- Covers and guides a drone's battery on the deck, and carries the instruments above it. 100 a year.
- Datum: deck surface at the body's centre, x across, y along. Six M3 screws from below at x = ±54, y = −75, 10, 85.
- The battery slides in from −y on a sled: floor 90 wide, 2 thick, underside 4.5 above the deck, stopping at y = 100. The load on it is 81 wide and reaches 75 high.
- A separate door closes the end at y = −99. M3 thumb screws hold it from both sides at y = −92, 26 high.
- An instrument bridge, 114 × 16, sits on the roof at y = −20, with M3 screws from below at x = ±38, 4.3 either side of its middle.
- Two 2.4 mm leads with 9 × 4 plugs run from the roof to deck slots at x = ±52, y = −4.5.
- Worst load: 27 N along y, acting on the bridge at x = 52, 209 above the deck.
- Rain and sun; customers see it. All in mm.

A mould for a hollow this size can't pay at 100 a year, so it is printed in PA12 and painted. Printing also lets me grow the sled's rails into the walls. Each is a 2.5 mm groove for the 2 mm floor, flared over its first 15 mm so the sled finds it, and closed at y = 100 as the stop.

The tunnel is 95 mm wide and 86 mm high with 2 mm walls. Three frames, 3 mm deep, stiffen it and still clear the battery's load by 2 mm at each side. At the foot it widens to 122 mm, and these shoulders hold the six inserts.

The push on the instruments puts 27 × 123 = 3.3 N m on the roof. If the screws at that end take it all, one of them carries about 250 N. Pads thicken the roof there to 5 mm.

Pillars under the bridge's ends carry clips for the leads. Each lead then drops through a well in the shoulder that drains outward.

The model, in build123d:

```python
"""Canopy. The battery's tunnel, open below and at its near end; origin on the deck."""

from build123d import *

M3_CLEAR = 3.4
INSERT_D, INSERT_L, INSERT_HOLE_L = 4, 5, 6.5
WALL = 2
LEAD_D, LEAD_SLOT, LEAD_SLOT_Y = 2.4, (6, 12), -4.5  # a 9 x 4 plug passes every slot on the roof leads' way
GROMMET_LIP = 1
CANOPY_W, CANOPY_H, CANOPY_FOOT, SHOULDER_H = 95, 86, 122, 15.5
MOUTH_Y = -99
TAIL_Y = 102
CAP_DEPTH = 14
BULGE = 4
CAP_PROUD = 0.7
CANOPY_SCREWS = [(x, y) for x in (-54, 54) for y in (-75, 10, 85)]
FRAME_YS, FRAME_DEPTH, BRIDGE_PAD_W = (-60, 15, 80), 3, 12
LATCH_Y = -92
LATCH_Z = 26
LATCH_BOSS_D = 11
LATCH_X = 59.5
RAIL_X, RAIL_H, RAIL_FROM, RAIL_RAMP, RAIL_FLARE, RAIL_PLAY = 41, 4.5, -85.5, 15, 3.7, 0.5
SLED_END = 100
BRIDGE_Y = -20
BRIDGE_W = 114
BRIDGE_D = 16
BRIDGE_SCREWS = [(x, y) for x in (-38, 38) for y in (-4.3, 4.3)]
CLIP, CLIP_MOUTH, CLIP_ZS, LEAD_Y = (5.4, 3.8, 4), 1.9, (46, 76), BRIDGE_D / 2 + 1.5  # the leads lie on the bridge's far face
MAST_X = 52
UP = (Align.CENTER, Align.CENTER, Align.MIN)
DOWN = (Align.CENTER, Align.CENTER, Align.MAX)
LEAD_SLOTS = [(-MAST_X, LEAD_SLOT_Y), (MAST_X, LEAD_SLOT_Y)]


def canopy_section(grow=0):
    """The canopy from its end: a box on two rounded shoulders."""
    x, foot, top = CANOPY_W / 2 + grow, CANOPY_FOOT / 2 + grow, CANOPY_H + grow
    with BuildSketch(Plane.XZ) as section:
        with BuildLine():
            Polyline((0, top), (x, top), (x, SHOULDER_H + grow))
            RadiusArc((x, SHOULDER_H + grow), (foot, 3), 15)
            Polyline((foot, 3), (foot, 0), (0, 0))
            mirror(about=Plane.YZ)
        make_face()
        fillet([v for v in section.vertices().group_by(Axis.Y)[-1] if abs(v.X) > 1], 2.5)
    return section.sketch


def bowed_plan(flat_y, corner_y, inset=0):
    """An end cap in plan, from its flat side to the face that bows outward."""
    way, x = (1 if corner_y > flat_y else -1), CANOPY_FOOT / 2 + 2
    with BuildSketch() as plan:
        with BuildLine():
            Polyline((-x, corner_y - way * inset), (-x, flat_y), (x, flat_y), (x, corner_y - way * inset))
            ThreePointArc((x, corner_y - way * inset), (0, corner_y + way * (BULGE - inset)), (-x, corner_y - way * inset))
        make_face()
    return plan.sketch


def end_cap(flat_y, corner_y):
    """A hollow cap, a little proud of the canopy, with a pad on each upper corner."""
    way, room = (1 if corner_y > flat_y else -1), CANOPY_W - 2 * WALL
    with BuildPart() as hollow:
        extrude(bowed_plan(flat_y, corner_y, WALL), CANOPY_H - WALL, dir=(0, 0, 1))
        Box(room, 4 * abs(corner_y), 2 * CANOPY_H, mode=Mode.INTERSECT)
    with BuildPart() as cap:
        extrude(canopy_section(CAP_PROUD), 2 * abs(corner_y), both=True)
        extrude(bowed_plan(flat_y, corner_y), 2 * CANOPY_H, dir=(0, 0, 1), mode=Mode.INTERSECT)
        with BuildSketch(Plane.XY.offset(CANOPY_H - 1)):
            with Locations(*[(s * (CANOPY_W / 2 - 4.5), flat_y + way * 6) for s in (1, -1)]):
                RectangleRounded(9, 10, 2)
        extrude(amount=CAP_PROUD + 2.2)
        add(hollow.part, mode=Mode.SUBTRACT)
    return cap.part


def make_lead_clip():
    """Holds a lead that runs along Z."""
    with BuildPart() as clip:
        Box(*CLIP, align=(Align.CENTER, Align.MIN, Align.CENTER))
        with Locations((0, LEAD_Y - BRIDGE_D / 2)):
            Hole(LEAD_D / 2 + 0.1)
            Box(CLIP_MOUTH, *CLIP[1:], align=(Align.CENTER, Align.MIN, Align.CENTER), mode=Mode.SUBTRACT)
    return clip.part


def sled_rail():
    """From the side: a groove for the sled's edge, flared at the mouth and closed at the far end."""
    lip, ramp_end = RAIL_H + WALL + RAIL_PLAY, RAIL_FROM + RAIL_RAMP
    with BuildSketch(Plane.YZ) as rail:
        Polygon((RAIL_FROM, 0), (SLED_END + WALL, 0), (SLED_END + WALL, lip + WALL), (ramp_end, lip + WALL), (RAIL_FROM, lip + RAIL_FLARE + WALL), (RAIL_FROM, lip + RAIL_FLARE),
                (ramp_end, lip), (SLED_END, lip), (SLED_END, RAIL_H), (ramp_end, RAIL_H), (RAIL_FROM, RAIL_H - RAIL_FLARE), align=None)
    return rail.sketch


cap_y, room, clip = TAIL_Y - CAP_DEPTH, CANOPY_W - 2 * WALL, make_lead_clip()
frame_z = RAIL_H + 2 * WALL + RAIL_PLAY
with BuildPart() as canopy:
    extrude(Pos(Y=MOUTH_Y) * canopy_section(), cap_y - MOUTH_Y, dir=(0, 1, 0))
    with Locations((0, BRIDGE_Y, 0)):
        Box(BRIDGE_W - 1, BRIDGE_D, CANOPY_H, align=UP)
    with Locations((0, LATCH_Y, LATCH_Z)):
        Cylinder(LATCH_BOSS_D / 2, 2 * LATCH_X, rotation=(0, 90, 0))
    fillet(canopy.edges().filter_by(GeomType.CIRCLE).filter_by(lambda e: abs(abs(e.arc_center.X) - LATCH_X) < 0.01 and e.radius < 6), 1.5)
    Box(room, 4 * TAIL_Y, CANOPY_H - WALL, align=UP, mode=Mode.SUBTRACT)
    add(end_cap(cap_y, TAIL_Y))
    # Stiffening frames, clear of the battery, pads for the bridge's screws, and the sled's rails
    with Locations(*[(0, y, frame_z) for y in FRAME_YS]):
        Box(room, WALL, CANOPY_H - WALL - frame_z, align=UP)
        Box(room - 2 * FRAME_DEPTH, WALL, CANOPY_H - WALL - FRAME_DEPTH - frame_z, align=UP, mode=Mode.SUBTRACT)
    with Locations((0, BRIDGE_Y, CANOPY_H - WALL)):
        with GridLocations(room - BRIDGE_PAD_W, 0, 2, 1):
            Box(BRIDGE_PAD_W, BRIDGE_D, FRAME_DEPTH, align=DOWN)
    for s in (1, -1):
        extrude(Pos(X=s * RAIL_X) * sled_rail(), room / 2 - RAIL_X, dir=(s, 0, 0))
    # Pockets in the shoulders
    with BuildSketch():
        for low, high in ((-69, -31), (16, 79)):
            with Locations(*[(s * 53, (low + high) / 2) for s in (1, -1)]):
                RectangleRounded(9, high - low, 2)
    extrude(amount=8, mode=Mode.SUBTRACT)
    with Locations(*CANOPY_SCREWS):
        Cylinder(INSERT_D / 2, INSERT_HOLE_L, align=UP, mode=Mode.SUBTRACT)
    # Behind each pilaster a lead runs down in clips, and through a well that drains outward
    with BuildSketch():
        with Locations(*LEAD_SLOTS):
            SlotOverall(LEAD_SLOT[1] + 2 * GROMMET_LIP + 0.4, LEAD_SLOT[0] + 2 * GROMMET_LIP + 0.4, rotation=90)
    extrude(amount=SHOULDER_H + 1, mode=Mode.SUBTRACT)
    with Locations(*[(s * CANOPY_FOOT / 2, LEAD_SLOT_Y) for s in (1, -1)]):
        Box(CANOPY_FOOT - 2 * MAST_X, 3, 1.5, align=UP, mode=Mode.SUBTRACT)
    with Locations(*[(x, BRIDGE_Y + BRIDGE_D / 2, z) for x, _ in LEAD_SLOTS for z in CLIP_ZS]):
        add(clip)
    with Locations(*[(x, BRIDGE_Y + y, CANOPY_H) for x, y in BRIDGE_SCREWS]):
        Hole(M3_CLEAR / 2, WALL + FRAME_DEPTH)
    for s in (1, -1):
        with Locations(Plane((s * LATCH_X, LATCH_Y, LATCH_Z), z_dir=(s, 0, 0))):
            CounterBoreHole(M3_CLEAR / 2, INSERT_D / 2, INSERT_L, LATCH_X - room / 2)

result = canopy.part
```
